A handwheel at the side of a rotary table turns a worm deep inside it through this shaft. Positions count outwards from the middle of the worm's thread. The worm, bored 25 mm, reaches from -28 to 40 mm; a 25 mm thrust bearing follows to 51 mm. Plain bushes lie at 52 to 77 mm (25 mm bore) and 201 to 226 mm (20 mm bore), with a passage between them of 25 mm, narrowing to 22 mm from 178 mm on. Just inboard of the outer bush, at 196 to 201 mm, an O-ring 19.5 × 3.55 mm in a 26 mm bore seals the shaft. A 20 mm thrust bearing at 242 to 252 mm is closed by a 10 mm high M20 × 1 nut. A graduated dial with an 18 mm bore turns freely up to 306 mm, where the handwheel's hub begins, 46 mm long and bored 14 mm. The hand may push 200 N, 70 mm off the axis and 75 mm beyond the hub's start. Grease inside, coolant outside; 40 a year.

Every neighbour goes on from the outer end, so the shaft steps down that way, from a 30 mm head to an M12 end, 403 mm in all. The worm is pressed on against the head, over a seat 0.03 mm oversize, and is keyed. A separate worm can be cut on a short lathe and replaced when worn.

The bushes run on ground journals of 24.97 and 19.97 mm, and the O-ring on the smaller one. Nitrided 31CrMoV9 gives these a hard skin with little distortion on a long, slim part. Between them the shank is 24 mm as far as 176 mm, clear of its passage.

The handwheel's seat is the weak spot, as its key takes 3 mm of a 14 mm diameter. Counted as an 11 mm core, it sees 15 Nm of bending and 14 Nm of torque at 200 N, about 150 MPa, which this steel bears easily.

The model, in CadQuery:

```python
"""Worm shaft."""

import cadquery as cq


def steps(z, *rungs, edge=0.5):
    """Outline of a stepped shaft from (diameter, end) rungs, with its edges broken."""
    points, sizes = [], [None, *(d for d, _ in rungs), None]
    for before, (d, end), after in zip(sizes, rungs, sizes[2:]):
        first, last = (edge * (other is None or (d - other) / edge > 2) for other in (before, after))
        points += [(d / 2 - first, z), (d / 2, z + first), (d / 2, end - last), (d / 2 - last, end)]
        z = end
    return list(dict.fromkeys(points))


SLIP = 0.03
WORM_LENGTH = 56
SLEEVE_START = 51
FLANGE_END = 252
HUB_START = 306
HUB_L = 46


def turn(outline):
    (_, z0), (_, z1) = outline[0], outline[-1]
    return (
        cq.Workplane("XZ")
        .polyline([(0, z0), *outline, (0, z1)])
        .close()
        .revolve(360, (0, 0, 0), (0, 1, 0))
    )


def keyway(floor, z, width, length):
    plane = cq.Plane(origin=(floor, 0, z), xDir=(0, 0, 1), normal=(1, 0, 0))
    return cq.Workplane(plane).slot2D(length, width).extrude(width)


SHAFT_END = HUB_START + HUB_L + 19
HANDWHEEL_SEAT, SHANK_D, SHANK_END = 14, 24, 176
WORM_START = -WORM_LENGTH / 2
WORM_END = SLEEVE_START - 11
WORM_BORE = 25
WORM_SHAFT = steps(
    WORM_START - 4,
    (30, WORM_START),
    (WORM_BORE + SLIP, WORM_END),
    (25 - SLIP, SLEEVE_START + 27),
    (SHANK_D, SHANK_END),
    (20 - SLIP, FLANGE_END - 2),
    (20, FLANGE_END + 12),
    (18 - SLIP, HUB_START),
    (HANDWHEEL_SEAT - SLIP, HUB_START + HUB_L - 3),
    (12, SHAFT_END),
)
WORM_KEY = (WORM_BORE / 2 - 3, WORM_END - 14, 5, 25)
HANDWHEEL_KEY = (HANDWHEEL_SEAT / 2 - 3, HUB_START + 22, 5, 25)  # seat for a DIN 6885 key

shaft = turn(WORM_SHAFT).cut(keyway(*WORM_KEY)).cut(keyway(*HANDWHEEL_KEY))

result = shaft
```
